The front end of a mower's blade motor bolts to the deck and holds the front bearing. Depths run from the mounting face toward the motor.

- Deck: takes a 22 mm pilot; four M5 screws on a 55 mm circle, at 45 degrees to the axes. A 0.5 mm gasket with a 22.2 mm hole lies between.
- Blade hub, turning: a groove 17 to 23 mm across, its floor 7 mm ahead of the face.
- Shaft seal, 18 × 4 mm, just ahead of the face.
- Bearing, 26 × 8 mm, from depth 2; held both ways.
- Shaft circlip, turning, 15.5 mm across its lugs, at depth 1 to 2; fitted from the front, before the seal.
- Motor shell, 57.95 mm outside, ends at depth 21.
- Three M3 tie screws on a 53 mm circle, at 0, 120 and 240 degrees; their 5.6 mm heads stay below the face.
- Stator fork at 180 degrees, 2.4 mm wide, radius 23.3 to 25.9, depth 13.8 to 21. It must be kept from turning.
- Windings reach forward to depth 12.5, between radii 16.5 and 23.
- Loads: 273 N sideways at the bearing, 200 N along the shaft. Case at 100 °C.
- 20,000 a year; tools open in one line.

Pockets, ribs and bosses at 20,000 a year call for a die casting, in A380. Everything cast draws along the shaft; the face, pilot and bores are then turned and the screw holes drilled.

The pilot is 22 mm across and 6.5 mm long, so it ends 0.5 mm short of the hub groove's floor. The bearing sits against a shoulder at depth 2, with a circlip groove behind it. The seat is 26.02 mm for a bonded ring: over 80 K it opens 26 × 11e-6 × 80 = 0.023 mm more than the steel, so a press fit would loosen.

The front wall is 3.5 mm thick, and ribs run from the bearing boss to the M5 bosses. They dip to depth 11, which leaves 1.5 mm to the windings. The tie screws' pockets are 4 mm deep for 2.4 mm heads, and a boss 9.2 mm deep carries each head. A cast key, 2 mm wide at its tip, enters the stator's fork. The shell seats in a 58 mm register, 4 mm deep.

CAD program (FreeCAD, mm):

```python
"""Flange."""

import math
import FreeCAD as App
import Part
from FreeCAD import Vector

M5 = (5, 0.8, 4.2)
M3_CLEAR = 3.4
COUNTERSINK = 0.35  # a side, beyond the thread
EDGE = 0.3  # broken edges and lead-ins
DRAFT_OUT, DRAFT_IN, DRAFT_POCKET = 1, 2, 3
FACE_STOCK, BORE_STOCK = 0.6, 0.35
POST_FILLET = 0.8
FLANGE_D, FLANGE_L = 62, 25
FLANGE_WALL, FLANGE_BORE = 3.5, 55.4
PILOT_D, PILOT_H = 22, 6.5  # centres the motor in the deck's bore and fills the gasket's hole
MOUNTS, MOUNT_CIRCLE, MOUNT_ANGLE = 4, 55, 45
MOUNT_TAPPED, MOUNT_DRILLED = 9, 10.8
MOUNT_BOSS_D = 8
MOUNT_LEAD_D, MOUNT_LEAD_L = 3.4, 8  # cored ahead of the drill
TIES, TIE_CIRCLE = 3, 53
POCKET_R, POCKET_DEPTH, POCKET_SPLAY, POCKET_CORNER = 3.1, 4, 10, 2.2
POCKET_BOSS_D, POCKET_BOSS_L = 9.4, 7
FLUTE_R = 1.8  # the tie screws' way along the wall
RIB_W, RIB_FILLET = 2, 2
RIB_DIP_R, RIB_DIP = (16.1, 23.2), 2.2  # the ribs stand back from the coils' ends
FRONT_BOSS_D, FRONT_BOSS_L = 31.6, 13.2
REGISTER_L = 4
FRONT_BEARING = (10, 26, 8)
SEAL = (10, 18, 4)
SEAL_Z = -SEAL[2]
SEAL_STOP_D, RING_RELIEF_D, RING_RELIEF = 17, 21.5, 0.5
BORE_CLIP_GROOVE, BORE_CLIP_T = 27.2, 1.2  # DIN 472 - 26
CLIP_PLAY = 0.1
FRONT_BEARING_Z = 2
FRONT_SEAT_D = FRONT_BEARING[1] + 0.02  # the bond line of a retaining compound for 175 C, which holds the outer ring hot and cold
COLLAR_Z = FRONT_BEARING_Z + FRONT_BEARING[2]
BODY_D = 58
STACK_Z = FLANGE_L - REGISTER_L
KEY_ANGLE, KEY_W, KEY_R, KEY_AT, KEY_LEAD = 180, 2, 24.4, 1.5, 0.5  # the cast key that keeps the stator from turning


def slope(length, degrees):
    return length * math.tan(math.radians(degrees))


def polar(radius, degrees):
    return radius * math.cos(math.radians(degrees)), radius * math.sin(math.radians(degrees))


def around(shape, count, radius=0, start=0):
    """Copies of a shape, moved out by radius and spread evenly about the Z axis."""
    moved = shape.translated(Vector(radius, 0, 0))
    return [moved.rotated(Vector(0, 0, 0), Vector(0, 0, 1), start + i * 360 / count) for i in range(count)]


def disc(radius):
    return Part.Face(Part.Wire(Part.makeCircle(radius)))


def outline(*corners, grow=0):
    """A wire through corners (u, v), or (u, v, radius) where they are rounded.

    Corners that run counterclockwise let it grow outward.
    """
    points = [Vector(corner[0], corner[1], 0) for corner in corners]
    up = Vector(0, 0, 1)
    bends = []
    for i, corner in enumerate(corners):
        back = (points[i - 1] - points[i]).normalize()
        ahead = (points[(i + 1) % len(points)] - points[i]).normalize()
        before, after = up.cross(back), ahead.cross(up)  # the sides' outward normals
        point = points[i] + (before + after) * (grow / (1 + before.dot(after)))
        if len(corner) == 3:
            convex = ahead.cross(back).z > 0
            radius = corner[2] + (grow if convex else -grow)
            half = back.getAngle(ahead) / 2
            reach = radius / math.tan(half)
            middle = (back + ahead).normalize() * (radius / math.sin(half) - radius)
            bends.append((point + back * reach, point + middle, point + ahead * reach))
        else:
            bends.append((point,))
    edges = []
    for i, bend in enumerate(bends):
        if len(bend) == 3:
            edges.append(Part.Arc(*bend).toShape())
        edges.append(Part.LineSegment(bend[-1], bends[(i + 1) % len(bends)][0]).toShape())
    return Part.Wire(edges)


def revolved(*corners):
    """A round piece, from half of its section through corners (r, z)."""
    section = outline(*corners).rotated(Vector(0, 0, 0), Vector(1, 0, 0), 90)
    return Part.Face(section).revolve(Vector(0, 0, 0), Vector(0, 0, 1), 360)


def rounded(face, distance):
    """The outline at a distance around a flat face, with arcs about its corners."""
    normal = face.normalAt(0, 0)
    sides = []
    for edge in face.OuterWire.OrderedEdges:
        first, last = edge.FirstParameter, edge.LastParameter
        params, sense = [first, (first + last) / 2, last], 1
        if edge.Orientation == "Reversed":
            params, sense = params[::-1], -1
        normals = [edge.tangentAt(t).cross(normal) * sense for t in params]
        points = [edge.valueAt(t) + n * distance for t, n in zip(params, normals)]
        sides.append((edge, edge.valueAt(params[-1]), normals, points))
    edges = []
    for i, (edge, corner, normals, points) in enumerate(sides):
        if isinstance(edge.Curve, (Part.Line, Part.LineSegment)):
            edges.append(Part.LineSegment(points[0], points[2]).toShape())
        else:
            edges.append(Part.Arc(*points).toShape())
        next_normals, next_points = sides[(i + 1) % len(sides)][2:]
        if (next_normals[0] - normals[2]).Length > 1e-3:
            middle = corner + (normals[2] + next_normals[0]).normalize() * distance
            edges.append(Part.Arc(points[2], middle, next_points[0]).toShape())
    return Part.Wire(edges)


def tapped_hole(thread, tapped, drilled):
    """A countersunk tapped hole from z = 0 upward, with the drilled end beyond the thread."""
    r, core = thread[0] / 2, thread[2] / 2
    return revolved((0, 0), (r + COUNTERSINK, 0), (r, COUNTERSINK), (r, tapped), (core, tapped), (core, drilled), (0, drilled))


def screw_pocket():
    """The room for a tie screw's head, open to the flange's face and rim."""
    centre, rim = TIE_CIRCLE / 2, FLANGE_D / 2
    x, y = polar(POCKET_R, 90 + POCKET_SPLAY)
    start = (centre + x, y)
    corner = (rim - 1, y + slope(rim - 1 - start[0], POCKET_SPLAY))
    mouth = (corner[0] + 1.2, corner[1] + 3)
    # the splayed sides meet at the apex, which the screw head's radius rounds
    apex = centre - POCKET_R / math.sin(math.radians(POCKET_SPLAY))
    corners = [
        (apex, 0, POCKET_R), (corner[0], -corner[1], POCKET_CORNER), (mouth[0], -mouth[1]), (rim + 3, -mouth[1]),
        (rim + 3, mouth[1]), mouth, (corner[0], corner[1], POCKET_CORNER)]
    top = outline(*corners).translated(Vector(0, 0, POCKET_DEPTH))
    bottom = outline(*corners, grow=slope(POCKET_DEPTH + 1, DRAFT_POCKET)).translated(Vector(0, 0, -1))
    return Part.makeLoft([top, bottom], True, True)


def stator_key(wall, length):
    """A rib along the casting's wall, which enters the stator's fork at z = 0."""
    half = KEY_W / 2
    corners = [(KEY_R, -half), (wall, -half), (wall, half), (KEY_R, half)]
    foot = outline(*corners, grow=slope(length, DRAFT_IN)).translated(Vector(0, 0, length))
    key = Part.makeLoft([outline(*corners), foot], True, True)
    return key.makeChamfer(KEY_LEAD, [e for e in key.Edges if e.CenterOfMass.z < 0.01])


def flange_room():
    """What the die's core hollows out: the bearing's and the windings' room, and four pockets between ribs and bosses."""
    shoulder, register = STACK_Z + FACE_STOCK, BODY_D / 2 - BORE_STOCK - 0.1
    seat, floor, wall = FRONT_BEARING[1] / 2 - BORE_STOCK, FRONT_BEARING_Z + FACE_STOCK, FLANGE_BORE / 2
    flute = revolved((0, POCKET_BOSS_L), (FLUTE_R, POCKET_BOSS_L, 0.6), (FLUTE_R + slope(FLANGE_L - POCKET_BOSS_L, DRAFT_IN), FLANGE_L), (0, FLANGE_L))

    # the pockets' cores, which stay RIB_FILLET away from every wall
    half = RIB_W / 2
    rib = Part.Face(outline((0, -half), (MOUNT_CIRCLE / 2, -half), (MOUNT_CIRCLE / 2, half), (0, half), grow=RIB_FILLET))
    # the key's foot
    near, far, half = KEY_R - 0.8, wall + 1.2, KEY_W / 2 + 0.8
    foot = Part.Face(outline((near, -half, 1), (far, -half, 1), (far, half, 1), (near, half, 1), grow=RIB_FILLET))
    cores = disc(wall - 0.6 - RIB_FILLET).cut(
        around(disc(FRONT_BOSS_D / 2 + RIB_FILLET), 1, 0, MOUNT_ANGLE)
        + around(disc(POCKET_BOSS_D / 2 + RIB_FILLET), TIES, TIE_CIRCLE / 2)
        + around(disc(MOUNT_BOSS_D / 2 + RIB_FILLET), MOUNTS, MOUNT_CIRCLE / 2, MOUNT_ANGLE)
        + around(rib, MOUNTS, 0, MOUNT_ANGLE)
        + around(foot, 1, 0, KEY_ANGLE))

    pockets = []
    for core in cores.Faces:
        top = rounded(core, RIB_FILLET).translated(Vector(0, 0, FRONT_BOSS_L))
        bottom = rounded(core, RIB_FILLET - slope(FRONT_BOSS_L - FLANGE_WALL, DRAFT_POCKET)).translated(Vector(0, 0, FLANGE_WALL))
        pocket = Part.makeLoft([top, bottom], True, True)
        pockets.append(pocket.makeFillet(POST_FILLET, [e for e in pocket.Edges if e.CenterOfMass.z < FLANGE_WALL + 0.01]))

    room = revolved(
        (0, floor), (seat - slope(FRONT_BOSS_L - floor, DRAFT_IN), floor, POST_FILLET), (seat, FRONT_BOSS_L),
        (RIB_DIP_R[0], FRONT_BOSS_L), (RIB_DIP_R[0] + 0.8, FRONT_BOSS_L - RIB_DIP, POST_FILLET), (RIB_DIP_R[1] - 0.4, FRONT_BOSS_L - RIB_DIP, POST_FILLET), (RIB_DIP_R[1], FRONT_BOSS_L),
        (wall, FRONT_BOSS_L, 0.5), (wall + slope(shoulder - FRONT_BOSS_L, DRAFT_IN), shoulder), (register, shoulder), (register + slope(REGISTER_L + 1, DRAFT_POCKET), FLANGE_L + 1), (0, FLANGE_L + 1))
    room = room.fuse(pockets).removeSplitter()
    return room.fuse(around(flute, TIES, TIE_CIRCLE / 2)).removeSplitter()


def flange_casting():
    """The flange as it leaves the die, which parts at the mounting face."""
    r, pilot, tip = FLANGE_D / 2, PILOT_D / 2 + BORE_STOCK, -PILOT_H - FACE_STOCK
    mouth = SEAL[1] / 2 - BORE_STOCK
    casting = revolved(
        (mouth, tip), (pilot, tip), (pilot + slope(PILOT_H, DRAFT_POCKET), -FACE_STOCK, 0.8), (r + slope(FACE_STOCK, DRAFT_OUT), -FACE_STOCK),
        (r - slope(FLANGE_L, DRAFT_OUT), FLANGE_L, 0.5), (mouth - slope(FLANGE_L - tip, DRAFT_POCKET), FLANGE_L))
    casting = casting.cut(flange_room())
    key = stator_key(BODY_D / 2, STACK_Z - KEY_AT - FRONT_BOSS_L + 0.5)
    key = key.rotated(Vector(0, 0, 0), Vector(1, 0, 0), 180).translated(Vector(0, 0, STACK_Z - KEY_AT))
    casting = casting.fuse(around(key, 1, 0, KEY_ANGLE)).removeSplitter()
    casting = casting.cut(around(screw_pocket(), TIES))
    lead = Part.makeCone(MOUNT_LEAD_D / 2, MOUNT_LEAD_D / 2 - slope(MOUNT_LEAD_L, DRAFT_POCKET), MOUNT_LEAD_L, Vector(0, 0, -FACE_STOCK))
    return casting.cut(around(lead, MOUNTS, MOUNT_CIRCLE / 2, MOUNT_ANGLE))


r, pilot, seal, seat, register = FLANGE_D / 2, PILOT_D / 2, SEAL[1] / 2, FRONT_SEAT_D / 2, BODY_D / 2
groove, groove_end = BORE_CLIP_GROOVE / 2, COLLAR_Z + BORE_CLIP_T + CLIP_PLAY
relief, seal_stop = FRONT_BEARING_Z - RING_RELIEF, SEAL_Z + SEAL[2]
flange = flange_casting()
# mounting face and pilot
flange = flange.cut(revolved((0, -PILOT_H - 2), (r + 1, -PILOT_H - 2), (r + 1, 1 + EDGE), (r - EDGE, 0), (pilot, 0), (pilot, EDGE - PILOT_H), (pilot - EDGE, -PILOT_H), (0, -PILOT_H)))
# seal bore, bearing seat and circlip groove
flange = flange.cut(revolved(
    (0, -PILOT_H), (seal + EDGE, -PILOT_H), (seal, 2 * EDGE - PILOT_H), (seal, seal_stop), (SEAL_STOP_D / 2, seal_stop), (SEAL_STOP_D / 2, relief),
    (RING_RELIEF_D / 2, relief), (RING_RELIEF_D / 2, FRONT_BEARING_Z), (seat, FRONT_BEARING_Z), (seat, COLLAR_Z), (groove, COLLAR_Z), (groove, groove_end),
    (seat, groove_end), (seat, FRONT_BOSS_L - EDGE), (seat + EDGE, FRONT_BOSS_L), (0, FRONT_BOSS_L)))
# register for the shell
flange = flange.cut(revolved((0, STACK_Z), (register, STACK_Z), (register, FLANGE_L - EDGE), (register + EDGE, FLANGE_L), (0, FLANGE_L)))
flange = flange.cut(around(tapped_hole(M5, MOUNT_TAPPED, MOUNT_DRILLED), MOUNTS, MOUNT_CIRCLE / 2, MOUNT_ANGLE))
flange = flange.cut(around(Part.makeCylinder(M3_CLEAR / 2, POCKET_BOSS_L + 0.5), TIES, TIE_CIRCLE / 2))

result = flange.removeSplitter()
Part.show(result)
```
